Motor current has to pass beneath the battery of a small aircraft, from the power board behind it to the motor controller in front. Datum: the inside of the pod's floor, where the flat floor ends in front.

- The floor is flat for 102.6 mm aft, then meets an upright wall. The wall curves aft at the top with a 21.9 mm radius into a shelf 43.5 mm above the floor.
- The battery leaves 0.8 mm at the wall. It may be raised by 1 mm at most.
- Ahead of the datum the floor curves upward. A bulkhead stands 7.7 to 9.2 mm ahead, with its lower edge 5.3 mm above the floor.
- Both ends take soldered 3.5 mm leads, one ahead of the bulkhead and one on the shelf.
- Sideways there is room from 11 to 27 mm off centre. On the shelf, two cheeks for the battery's strap narrow this to 15.7 to 26.3 mm on one side, and a hump along the middle narrows it to 14.5 to 27 mm on the other.
- Current: 43 A for 10 s at launch, 34 A at full power, 5 A in cruise, at up to 16.8 V.
- Two per aircraft, 400 a year.

A round lead for 43 A is 3.5 mm thick, and neither floor nor wall has that room. A flat strip does: copper, 0.5 by 10 mm, or 5 mm².

Its developed length is about 188 mm, so it has 0.65 mΩ. At 43 A that makes 1.2 W. Ten seconds of it warm the bar's 8 g by about 4 K; cruise is negligible. Full power makes 0.75 W, or 400 W/m² through the bonded face. With 1.4 mm of plastic and about 30 W/m²K to the passing air, the bar settles some 15 to 20 K above that air, however long full power lasts.

The strip is laser-cut flat. It is rolled to 21.95 mm inside radius to follow the wall's curve, with 0.05 left for adhesive, and folded at the foot of the wall and at the front. The front end rises at 22° for 19 mm. That carries it under the bulkhead with about 0.9 mm to spare and lifts the solder end off the floor. The rear end lies flat on the shelf for 11 mm.

A coating insulates everything but the two solder ends.

CAD program (FreeCAD, mm):

```python
"""Bus bar. It takes the motor's current under the battery; its solder ends lie ahead of the bulkhead and behind the battery.

y runs aft and z up, from a point 64 mm ahead of the brief's datum and 47.6 mm above it.
x runs from the strip's own middle, which lies 21 mm off the aircraft's centre.
"""

import FreeCAD as App
import Part
from FreeCAD import Vector
from math import cos, radians, sin

GLUE = 0.05
POD_CHIN = -49
WALL = 1.4
ARCH_FRONT = 168
ARCH_TOP = -5.5
ARCH_FRONT_R = 20.5
STRIP_T = 0.5
BUS_W = 10
BUS_Y = 64.5
BUS_RISE = 22
BUS_TOE = 19
BUS_TAB = 11
BUS_Z = POD_CHIN + WALL + GLUE
BUS_R = ARCH_FRONT_R + WALL + GLUE  # it follows the wall's curve
BUS_CENTRE = Vector(0, ARCH_FRONT + ARCH_FRONT_R, ARCH_TOP - ARCH_FRONT_R)


def polar(centre, radius, angle):
    """The point at an angle from +y towards +z."""
    return centre + Vector(0, cos(radians(angle)), sin(radians(angle))) * radius


def line(start, end):
    return Part.LineSegment(start, end).toShape()


def arc(centre, radius, start, end):
    points = [polar(centre, radius, angle) for angle in (start, (start + end) / 2, end)]
    return Part.Arc(*points).toShape()


rising = Vector(0, -cos(radians(BUS_RISE)), sin(radians(BUS_RISE)))
toe, heel = (Vector(0, y, BUS_Z + 2 * STRIP_T) for y in (BUS_Y, BUS_CENTRE.y - BUS_R - 2 * STRIP_T))
sides = []
ends = []
for lift in (0, STRIP_T):
    r, bend = BUS_R + lift, 2 * STRIP_T - lift
    knee = polar(toe, bend, -90 - BUS_RISE)
    ends.append([knee + rising * BUS_TOE, BUS_CENTRE + Vector(0, BUS_TAB, r)])
    sides.append([
        line(ends[-1][0], knee),
        arc(toe, bend, -90 - BUS_RISE, -90),
        line(toe - Vector(0, 0, bend), heel - Vector(0, 0, bend)),
        arc(heel, bend, -90, 0),
        line(heel + Vector(0, bend, 0), BUS_CENTRE - Vector(0, r, 0)),
        arc(BUS_CENTRE, r, 180, 90),
        line(BUS_CENTRE + Vector(0, 0, r), ends[-1][1]),
    ])
toe_end, tab_end = (line(*pair) for pair in zip(*ends))

profile = Part.Face(Part.Wire(sides[0] + [tab_end] + sides[1][::-1] + [toe_end]))
profile.translate(Vector(-BUS_W / 2, 0, 0))

result = profile.extrude(Vector(BUS_W, 0, 0))
Part.show(result)
```
